We need a catch that holds a drone's plastic canopy on the shell below it and opens by finger, without tools. There are four per aircraft, 1,600 a year.

Measure from the canopy's rim, at its outer face. The rim has a notch 27.2 mm wide at the mouth, 26.6 at the top and 16.8 high. Inside are two flat bosses facing down, 16.5 above the rim, 8 inside the face and 16 to each side of the notch's middle. Each has a 3.2 mm hole, opened to 6 mm from above.

The shell's outer wall starts flush with the canopy and leans in by 1° on the way down. Its lower edge is square, 63.7 below the rim, and free underneath. A foam seal between the two pushes the canopy up; allow 20 N a catch. It sees rain, sun and spray, from -10 to 40 °C.

The catch must flex each time it opens and hold 20 N, and 1,600 a year doesn't pay for a mould. I print it in PA12 powder, lying on its side so that the strap bends within its layers.

The strap is 26 mm wide and 4 thick, and follows the shell's 1° lean. A barb reaches 2.2 mm under the shell's edge. Its upper face is level, so an upward pull doesn't push it off. To open, the foot moves out 2.2 mm over about 64 mm of strap: a strain of 1.5 × 4 × 2.2 / 64² = 0.3%, and about 6 N to bend it. The seal's 20 N on the barb adds about 6 N of friction, at a coefficient of 0.3, so the finger pulls about 12 N, or 6 N with the canopy pressed down. The strain is greatest as the barb passes the shell's top, which stands 1.1 mm further out than its lower edge: 1.5 × 4 × 3.3 / 64² = 0.5%, still little for PA12. A slope below the barb lets it snap on by itself, and a lip turned outwards gives the finger a hold.

The head fills the notch and spreads into a flange 40 mm long and 7.5 thick under the two bosses. Its 2.3 mm holes take 2.9 mm tapping screws from above.

CAD program (FreeCAD, mm):

```python
"""Canopy latch. A strap that springs out over the shell and snaps under its lower edge; its head, bedded in silicone, fills the canopy's notch down to the seal."""

import math
import FreeCAD as App
import Part
from FreeCAD import Vector

ARM_Z = 595
WALL = 2.5
PLATE = 3
HOLDER_W = 48
LOWER_Z = ARM_Z - HOLDER_W / 2 - PLATE
SHELL_H = 61
SHELL_DRAFT = 1
SHELL_Z = LOWER_Z - WALL
SEAL_T = 2.7  # a foam strip 4 high, squeezed by a third
CANOPY_Z = SHELL_Z + SHELL_H + SEAL_T
CLIP_W = 26
CLIP_SCREW = 16
CLIP_INSET = 8
CLIP_SEAT = 16.5
CLIP_FLANGE = 7.5
CLIP_T = 4
CLIP_BARB = 2.2


def slope(angle):
    return math.tan(math.radians(angle))


def shell_inset(z):
    return (SHELL_H - z) * slope(SHELL_DRAFT)


def slot(length, width, y, z):
    x, r = length / 2, width / 2
    return Part.Face(Part.Wire([
        Part.LineSegment(Vector(-x, y - r, z), Vector(x, y - r, z)).toShape(),
        Part.Arc(Vector(x, y - r, z), Vector(x + r, y, z), Vector(x, y + r, z)).toShape(),
        Part.LineSegment(Vector(x, y + r, z), Vector(-x, y + r, z)).toShape(),
        Part.Arc(Vector(-x, y + r, z), Vector(-x - r, y, z), Vector(-x, y - r, z)).toShape(),
    ]))


foot, face, back = SHELL_Z - CANOPY_Z, -shell_inset(0), 0.2 + CLIP_T
side = [(-WALL, CLIP_SEAT - CLIP_FLANGE), (-WALL, 0), (0.2, 0), (face + 0.2, foot), (face - CLIP_BARB, foot), (face - CLIP_BARB, foot - 1), (1, foot - 7),
        (7, foot - 7), (7, foot - 4), (face + back, foot + 2), (back, 0), (back, CLIP_SEAT - 2), (back - 2, CLIP_SEAT), (-CLIP_INSET, CLIP_SEAT), (-CLIP_INSET, CLIP_SEAT - CLIP_FLANGE)]
points = [Vector(-CLIP_W / 2, y, z) for y, z in side]
strap = Part.Face(Part.makePolygon(points + points[:1])).extrude(Vector(CLIP_W, 0, 0))

flange = slot(2 * CLIP_SCREW, 8, -CLIP_INSET, CLIP_SEAT - CLIP_FLANGE).extrude(Vector(0, 0, CLIP_FLANGE))
part = strap.fuse(flange).removeSplitter()

for x in (CLIP_SCREW, -CLIP_SCREW):
    part = part.cut(Part.makeCylinder(1.15, CLIP_SEAT + 1, Vector(x, -CLIP_INSET, 0)))

result = part
Part.show(result)
```
